- Locks a drone's folding arm straight by drawing two half shells together round its tube.
- Datum: the hinge's pivot, x along the straight tube. The closed shells carry an external M39 x 4 thread up to about x = 34 mm. They taper from 35 mm across at x = 40 to 33.2 at x = 48, where they end.
- The tube is 30 mm across. A 40 mm fitting on it begins at x = 311 mm.
- The locked sleeve's mouth lies at x = 17.5 mm, with 3 mm of further travel for wear.
- Tightened by a wet or gloved hand, to about 4 N·m. The joint bears 37 N·m of bending, 50 in proof.
- Unlocked, it parks on the tube and must not slide or rattle.
- Pesticide, grit, sun. 12,000 pieces a year.

The sleeve must remove play as well as hold. Behind its thread, a cone matches the shells' taper of 0.9 mm in 8. The last 3 mm of travel therefore closes 0.34 mm of radius.

PA6-GF30 is stiff enough to hold the shells together and doesn't corrode. The sleeve is moulded with a plain, drafted inside. The 22 mm of M39 x 4 thread and an inner groove are then turned, which saves a mould with an unscrewing core.

Beyond the cone, a 30.6 mm bore guides it on the tube. The groove holds a greased 30 x 2 O-ring, squeezed 10 %, which keeps the sleeve parked and damps it against shaking loose. Length is 46 mm. Twenty-four outer ribs, about 46 mm across at the mouth, give a wet hand its grip; the outside narrows behind the thread, where less wall is needed.

The model, in build123d:

```python
"""Lock sleeve. Its cone wedges the two half shells on the tube. Its thread and its ring's groove are cut after moulding.
Its mouth is z = 0, which lies at the brief's x = 17.5 when locked; Z runs along the tube, away from the pivot."""

from build123d import *

SHELL_R = 17.5
SHELL_TIP_R = 16.6
SHELL_CONE = 40
SHELL_END = 48
LOCK_D = 39
LOCK_MINOR = 35.5
SLEEVE_L, SLEEVE_BORE, SLEEVE_THREAD_L, SLEEVE_RIBS = 46, 30.6, 22, 24
SLEEVE_LOCKED, SLEEVE_DRAW = 17.5, 3  # from the pivot to the mouth when the cones meet, and the travel that is left to take up play and wear
SLEEVE_GROOVE_Z = 40
SLEEVE_GROOVE_D = 33.6
SLEEVE_GROOVE_W = 2.65
SLEEVE_OUTSIDE = [(22.2, 0), (21.3, 27), (20.3, 34), (18.8, 36), (18.5, 45), (17.5, SLEEVE_L)]
BASE = (Align.CENTER, Align.CENTER, Align.MIN)


def outline(points, plane=Plane.XY, corner=0):
    with BuildSketch(plane) as sketch:
        Polygon(*points, align=None)
        if corner:
            fillet(sketch.vertices(), corner)
    return sketch.sketch


def lofted(levels, plane=Plane.XY, mode=Mode.ADD):
    """A feature with straight sides through outlines, each given as (height, points)."""
    loft([outline(points, plane.offset(height)) for height, points in levels], ruled=True, mode=mode)


def turned(points, mode=Mode.ADD):
    """A feature revolved about Z from points (radius, z)."""
    revolve(outline(points, Plane.XZ), Axis.Z, mode=mode)


def holes(places, d, z0, z1, plane=Plane.XY):
    with Locations(*(plane.location * Pos(x, y, min(z0, z1)) for x, y in places)):
        Cylinder(d / 2, abs(z1 - z0), align=BASE, mode=Mode.SUBTRACT)


lathe = True

cone, end = SHELL_CONE - SLEEVE_LOCKED, SHELL_END - SLEEVE_LOCKED + SLEEVE_DRAW + 0.5
narrow = SHELL_R - (SHELL_R - SHELL_TIP_R) * (end - cone) / (SHELL_END - SHELL_CONE)
inside = [(SLEEVE_BORE / 2, SLEEVE_L), (SLEEVE_BORE / 2 + 0.2, end), (narrow, end), (SHELL_R, cone), (LOCK_MINOR / 2, SLEEVE_THREAD_L)]
inside += [(LOCK_D / 2, SLEEVE_THREAD_L), (LOCK_D / 2, 0.6)] if lathe else [(LOCK_MINOR / 2 + 0.25, 2.6)]
inside += [(LOCK_D / 2 + 0.6, 0)]
(r0, _), (r1, z1), (r2, z2) = SLEEVE_OUTSIDE[:3]
with BuildPart() as grip:
    lofted([(z, [(r - 1, -w), (r + 0.7, -w + 0.4), (r + 0.7, w - 0.4), (r - 1, w)]) for r, z, w in ((r0, 0, 1.6), (r1, z1, 1.3), (r2 - 0.9, z2 - 0.5, 1.1))])
with BuildPart() as sleeve:
    turned([(0, 0), *SLEEVE_OUTSIDE, (0, SLEEVE_L)])
    with PolarLocations(0, SLEEVE_RIBS):
        add(grip.part)
    turned([(0, 0), (0, SLEEVE_L), *inside], Mode.SUBTRACT)
    if lathe:
        holes([(0, 0)], SLEEVE_GROOVE_D, SLEEVE_GROOVE_Z - SLEEVE_GROOVE_W / 2, SLEEVE_GROOVE_Z + SLEEVE_GROOVE_W / 2)

result = sleeve.part
```
